A drone's hub electronics sit in a metal box that must keep out water to IP67. Design the seal between box and lid; 500 a year.

From the middle of the box:

- Box and lid are 150 x 100 mm outside, with corners of 6 mm radius. The box walls are 3 mm thick at their thinnest.
- Four M3 lid screws stand at (±69, ±44). Round each, a stop of 5.5 mm diameter holds the lid 2 mm above the walls.
- The lid also has six M3 holes tapped right through it, for units mounted on top: at (-56, ±30), (12, ±30) and (46, ±32). Water can creep down these threads. No screw comes out below the lid.
- The lid comes off for service, and the seal should stay with it.

Two leaks have to be stopped: the joint round the walls, and six tapped holes through the lid. A ring would seal only the first. A full sheet, 150 x 100 mm, stuck to the lid's underside covers both.

It is 3 mm closed-cell EPDM foam with adhesive on one face; open cells would let water through, even squeezed. The stops leave 2 mm, so it is squeezed by a third on the walls, and the screws can't crush it further. Over the open box it isn't squeezed, and there the adhesive does the sealing. The 3 mm walls are a narrow land, so the IP67 claim needs an immersion test.

Die cutting gives the outline, the 6 mm corners and the four holes in one stroke. The holes are 5.5 mm, to fit round the stops. The sheet stays on the lid when the box is opened.

The part in CadQuery (millimetres):

```python
"""Avionics gasket. It covers the whole lid, and with it the lid's tapped holes."""

import cadquery as cq

GASKET_T = 3
BOX_SIZE = (150, 100, 43)
BOX_SCREWS = [(x, y) for x in (-69, 69) for y in (-44, 44)]

length, width, _ = BOX_SIZE
gasket = (
    cq.Workplane("XY")
    .box(length, width, GASKET_T, centered=(True, True, False))
    .edges("|Z")
    .fillet(6)
    .faces(">Z")
    .workplane(origin=(0, 0, GASKET_T))
    .pushPoints(BOX_SCREWS)
    .hole(5.5)
)

result = gasket
```
